Behind a robot joint's motor, one part must centre the rear shaft bearing, guide the brake pin and carry the drive board, whose transistors at 52° to 128° need cooling; 9,000 are needed a year, inside a sealed housing. From the shaft axis and the housing's ledge as zero, the 44 mm bearing lies 5 to 0 mm below, with a 0.3 mm shim and a 1.5 mm wave washer of 100 N on top, the housing is bored 85.04 mm below the ledge and 108 mm above it, and the board lies 17.5 mm up, with screws, dowels and the cap's posts at 49.5 mm radius. A 7 × 6 mm bush for the pin stands at 36 mm radius and 180°, where stops push 800 N sideways 5.25 mm up, the pin's 10 mm collar and a 66 mm brake star move above 4 mm, the star's 42 mm friction washer turns from 3.5 mm up, the motor's windings, 65.6 to 80.6 mm across, end 3 mm below the ledge, motor leads rise at 37 mm and 158°, and bus wires pass outside 45 mm at 0°.

The part is a cup: its floor holds bearing and bush, its wall lifts the board and leads the transistors' heat into the housing. That asks for aluminium. Cut from a solid disc, only about 67 of 202 cm³ would remain, so at 9,000 a year I forge it in 6061, harden it to T6, then turn and mill it.

An 85.02 mm pilot centres it in the housing. A hub reaches down round the bearing, bored 44.01 mm so that the outer ring can slide under the washer. A step behind the shim limits the shaft's float to 0.1 mm.

The floor is 4.5 mm thick at the bush. The push acts 4.5 mm above its middle, so the hole's edge sees 7 × 800 / (7 × 4.5) = 178 MPa, under the 240 MPa at which the alloy yields in T6. The cup is 86 mm across inside, which leaves 2 mm beside the pin's collar.

The 10.5 mm wall takes all screws and dowels. Its top lies 0.4 mm below four hard board seats, as room for a thermal pad. One side is cut flat at 44.5 mm for the bus wires.

CAD program (build123d, mm):

```python
"""Large bearing plate. z runs up the shaft axis, and the housing's ledge lies at z = 9.5."""

import math
from collections import namedtuple
from build123d import *

class Large:
    name = "Large"
    r, wall = 58, 3.5
    seam, front = -71, -63.5  # middle of the output coupling; front edge of the housing
    blend = (2, 16)  # between barrel and port: in the crotch, on the flanks
    rim, slope = 38.5, 20  # the cap's seat rises toward the port
    top, tilt, cap_r, cap_edge = 64, 9, 55, 5
    columns, column_r, posts = (45, 135, 225, 315), 49.5, (32, 22, 22, 32)
    gear, gear_r, gear_screw_r, screws, m = 25, 55, 51, 12, 4  # hat-type strain wave gear
    floor, brim, race, ring = -30, 3, 21, 10  # gear seat; widths of brim, main bearing and rigid ring
    ring_r, ring_screw_r, ring_screws, pitch_r, roller_r, roller = 42.5, 38.5, 16, 31.75, 44, 5
    gear_screw, ring_screw, cord, floor_wall = 35, 25, 1, 4.5
    skirt_r, seal_r, seal_w = 44.5, 47.5, 4  # output seal
    stator_r, gap_r, rotor_bore_r, stack, coil, bare = 42.5, 31.5, 25.5, 18, 5.5, 2.2  # frameless motor
    stack_z, sleeve_r, motor_torque = -17, 2.3, 1.85
    shaft_r, end_r, flat, shaft_bore_r, shaft_seal_r = 17.5, 16, 15, 12, 21
    bearing, bearing_r, bearing_w, shim_r, preload, preload_force = "6707", 22, 5, 19.5, 1.5, 100
    brake_force, brake_rate, brake_waves = 165, 25, 6  # N, N/mm; the star slips at 2.1 N m, 210 N m at the joint
    pin_r, star_root, star_waist = 36, (20.5, 2.7, 4.5), (19.3, 16)  # an arm's root: radius, half width, fillet; the ring between two arms: radius, fillet
    tube_r, tube_bore_r, tube_seat_r, tube_bearing, tube_bearing_r = 10, 8.5, 9.5, "6704", 13.5
    tube_seal_r, tube_seal_w = 13, 4
    washer_r, clip_t, clip_w, groove_r = 21, 0.65, 2.4, 15.55  # friction washer; spiral circlip and its groove
    code_r, reader_r, pole_pairs, motor_reader_angle = 28, 24.25, 64, 235  # encoder rings; the readers lie 1.8 inside the master track
    lead_r, lead_angle = 37, 158  # motor lead
    cup_r, fixings, seats, dowels, pad = 43, (75, 165, 195, 285), (35, 145, 215, 325), (180, 300), (52, 128)  # bearing plate's wall, angles on it
    plugs = {"shaft": ((4, -31.5), 0), "port": ((31.5, 0), 90), "motor": ((0, 29.5), 0), "brake": ((-30, -22), 0),
             "wrists": ((20, -25.5), 40)}  # place and angle on the board
    rated, peak, phase_wire, phase_amps = 140, 150, "AWG16 PTFE", 11  # lasting torque: the motor's, geared at 75% efficiency


class Small:
    name = "Wrist"
    r, wall = 38, 3
    seam, front = -53.75, -49
    blend = (3, 11)
    rim, slope = 24, 23
    top, tilt, cap_r, cap_edge = 55, 0, 35, 6
    columns, column_r, posts = (60, 180, 300), 29.5, (22, 22, 22)
    gear, gear_r, gear_screw_r, screws, m = 14, 35, 32, 8, 3
    floor, brim, race, ring = -25.5, 2.5, 14, 6
    ring_r, ring_screw_r, ring_screws, pitch_r, roller_r, roller = 25, 22, 8, 17.8, 27, 3
    gear_screw, ring_screw, cord, floor_wall = 25, 16, 0.6, 3.5
    skirt_r, seal_r, seal_w = 26.5, 28.5, 2.5
    stator_r, gap_r, rotor_bore_r, stack, coil, bare = 25, 17.5, 13, 14, 4, 1.6
    stack_z, sleeve_r, motor_torque = -14, 1.9, 0.42
    shaft_r, end_r, flat, shaft_bore_r, shaft_seal_r = 10, 9, 8.4, 6.5, 13
    bearing, bearing_r, bearing_w, shim_r, preload, preload_force = "6704", 13.5, 4, 11.5, 1, 50
    brake_force, brake_rate, brake_waves = 50, 10, 4  # N, N/mm; the star slips at 0.37 N m, 37 N m at the joint
    pin_r, star_root, star_waist = 20.5, (12.5, 1.8, 2), (12, 8)
    tube_r, tube_bore_r, tube_seat_r, tube_bearing, tube_bearing_r = 5, 4, 4.6, "6700", 7.5
    tube_seal_r, tube_seal_w = 7, 3
    washer_r, clip_t, clip_w, groove_r = 12, 0.55, 1.4, 8.7
    code_r, reader_r, pole_pairs, motor_reader_angle = 15, 11.25, 32, 55
    lead_r, lead_angle = 21.3, 230
    cup_r, fixings, seats, dowels, pad = 26, (75, 195, 315), (42, 162, 282), (208, 328), (76, 154)
    plugs = {"shaft": ((0, -18), 0), "port": ((18.5, 1), 90), "motor": ((-6.8, 15.3), 204), "brake": ((-20, -10), 0)}
    rated, peak, phase_wire, phase_amps = 14, 28, "AWG22 PTFE", 2.2  # lasting torque: the gear's limit


EDGE = 0.4  # lead-in chamfers
PLATE_T, PLATE_PILOT, PLATE_LIP, FLANGE_T = 3, 1.5, 1.2, 5  # bearing plate's rim, pilot and lip, output flange under its screws
SHIM_T, END_FLOAT, STOP_W = 0.3, 0.1, 0.6  # the shim behind the rear bearing is picked for this float to its stop
STAR_T = 1.5
WASHER_T = 1
WAVE_H = 2.5
STAR_CLEAR = 0.5
BUSH_BORE = 5
BUSH_D = 7
PIN_ANGLE = 180
CUP_H = 14.5
PAD_FITTED = 0.4
BOARD_T = 1.6
SEAT_R = 2.5
HEAD_SUNK = 3.5
READER = (5, 5, 0.9)
READER_GAP = 0.4
MOTOR_READER = (2.1, 12.5, 9)
CODE_WEB = 1.5
TIE_TAIL = 7.5
for j in (Large, Small):
    j.race_z = j.floor - j.brim - j.race
    j.ring_z = j.race_z - j.ring
    j.screw_seat = j.front + j.m + 0.5
    j.cam_z, j.cam_top = j.ring_z + 1, j.race_z + 2
    j.front_z, j.rear_z = j.stack_z - 2.5, j.stack_z + j.stack + 3.5  # the shaft's shoulders at its bearings
    j.shim_z = j.rear_z + j.bearing_w
    j.deck = j.shim_z + SHIM_T + j.preload + PLATE_LIP  # floor of the bearing plate's cup
    j.star_z = j.deck + 0.5 + WASHER_T
    j.code_z = j.star_z + STAR_T + WASHER_T + WAVE_H  # the brake's spring holds the motor encoder's ring against the circlip
    j.clip_z = j.code_z + CODE_WEB
    j.shaft_end = j.clip_z + 2
    j.board_z = j.deck + CUP_H
    j.track_z = j.board_z - READER[2] - READER_GAP  # face of the output encoder's ring
    j.tie_z = j.ring_z - FLANGE_T - TIE_TAIL / 2
    j.board_r = j.column_r + 4
    j.star_r = j.pin_r - BUSH_BORE / 2 - STAR_CLEAR
    j.motor_reader_r = j.code_r + READER_GAP + MOTOR_READER[0] / 2
    j.way_x = j.stator_r + 2  # plate and board are cut back to here for the bus wires
KEY_D = 2
KEY_L = 6
PITCH = {2.5: 0.45, 3: 0.5, 4: 0.7, 5: 0.8, 6: 1, 8: 1.25}
DOWN = (0, 0, -1)


def tan(degrees):
    return math.tan(math.radians(degrees))


def polar(r, degrees, *z):
    return (r * math.cos(math.radians(degrees)), r * math.sin(math.radians(degrees)), *z)


def corners(points):
    """A closed outline as (point, middle of the arc that leads to it or None). A third number rounds its corner, or chamfers it if negative."""
    path = []
    for before, here, after in zip(points[-1:] + points[:-1], points, points[1:] + points[:1]):
        p, size = Vector(*here[:2]), here[2] if len(here) > 2 else 0
        a, b = (Vector(*before[:2]) - p).normalized(), (Vector(*after[:2]) - p).normalized()
        half = math.radians(a.get_angle(b)) / 2
        if size > 0:
            reach = size / math.tan(half)
            path += [(p + a * reach, None), (p + b * reach, p + (a + b).normalized() * (size / math.sin(half) - size))]
        else:
            path += [(p - a * size, None), (p - b * size, None)] if size else [(p, None)]
    return path


def outline(points, plane=Plane.XZ):
    path = corners(list(points))
    edges = [Edge.make_three_point_arc(a, middle, b) if middle else Edge.make_line(a, b) for (a, _), (b, middle) in zip(path[-1:] + path, path)]
    return plane * Face(Wire(edges))


Bore = namedtuple("Bore", "at along d depth kind sink pitch", defaults=("through", 0, 0))


def drilled(bore):
    """Diameter and depth of the drill that goes before the tap or reamer."""
    if bore.kind.startswith("tap"):
        pitch = bore.pitch or PITCH[bore.d]
        return bore.d - pitch, bore.depth + 2 * pitch * (bore.kind == "tap")
    return (bore.d - (0.1 if bore.kind == "dowel" else 0.2), bore.depth + (bore.kind == "dowel")) if bore.kind in ("ream", "dowel") else (bore.d, bore.depth)


def drill(bores):
    """Cuts these holes in the part that is being built."""
    tools = []
    for bore in bores:
        r, (pilot, deep) = bore.d / 2, drilled(bore)
        side = [(bore.sink / 2, 0), (r, bore.sink / 2 - r)] if bore.sink else [(r, 0)]
        side += [(r, bore.depth)] + [(pilot / 2, bore.depth), (pilot / 2, deep)] * (bore.kind in ("tap", "dowel"))
        point = side[-1][1] + side[-1][0] * tan(20) * (bore.kind in ("tap", "dowel", "blind"))
        tools.append(Plane(bore.at, z_dir=bore.along) * Solid.revolve(outline([(0, 0), *side, (0, point)]), 360, Axis.Z))
    add(tools, mode=Mode.SUBTRACT)


def bearing_plate_profile(j):
    """A cup. Its pilot (h5) centres the rear bearing, a step behind that stops the shaft, and its wall carries the drive board and takes its heat to the housing."""
    rim, pilot, seat, stop = j.deck - PLATE_T, j.stator_r + 0.01, j.bearing_r + 0.005, j.shim_z + SHIM_T + END_FLOAT
    return [(j.shim_r, j.deck), (j.cup_r, j.deck, 0.4), (j.cup_r, j.board_z), (j.board_r, j.board_z), (j.board_r, rim), (pilot, rim), (pilot, rim - PLATE_PILOT, -EDGE),
            (j.bearing_r + 2.5, rim - PLATE_PILOT), (j.bearing_r + 2.5, j.rear_z), (seat, j.rear_z, -0.3), (seat, stop), (j.bearing_r - STOP_W, stop),
            (j.bearing_r - STOP_W, j.deck - PLATE_LIP), (j.shim_r, j.deck - PLATE_LIP)]


def bearing_plate_bores(j):
    def on_wall(angles, below, *sizes):
        return [Bore(polar(j.column_r, angle, j.board_z - below), DOWN, *sizes) for angle in angles]

    return [*on_wall(j.fixings, 0, 6, HEAD_SUNK, "flat"), *on_wall(j.fixings, HEAD_SUNK, 3.3, CUP_H + PLATE_T - HEAD_SUNK), *on_wall(j.columns, PAD_FITTED, 3, 7, "tap"),
            *on_wall(j.seats, 0, 2.5, 5.5, "tap"), *on_wall(j.dowels, PAD_FITTED, KEY_D, KEY_L - BOARD_T - 2 * PAD_FITTED, "dowel"),
            Bore(polar(j.pin_r, PIN_ANGLE, j.deck), DOWN, BUSH_D, PLATE_T + PLATE_PILOT, "ream")]


def lead_slot(j):
    """Long enough for a stator that is bonded in 3 degrees off."""
    with BuildSketch() as slot, Locations(Rot(0, 0, j.lead_angle) * Pos(j.lead_r, 0)):
        SlotCenterToCenter(4, 2 * j.sleeve_r + 1.2, rotation=90)
    return slot.sketch


j = Large

with BuildPart() as plate:
    revolve(outline(bearing_plate_profile(j)), Axis.Z)
    split(bisect_by=Plane.YZ.offset(j.way_x), keep=Keep.BOTTOM)
    with BuildSketch(Plane.XY.offset(j.board_z)):  # room for the thermal pad, round the board's hard seats
        Circle(j.board_r + 1)
        with Locations([polar(j.column_r, angle) for angle in j.seats]):
            Circle(SEAT_R, mode=Mode.SUBTRACT)
    extrude(amount=-PAD_FITTED, mode=Mode.SUBTRACT)
    extrude(lead_slot(j), j.deck, mode=Mode.SUBTRACT)
    drill(bearing_plate_bores(j))

result = plate.part
```
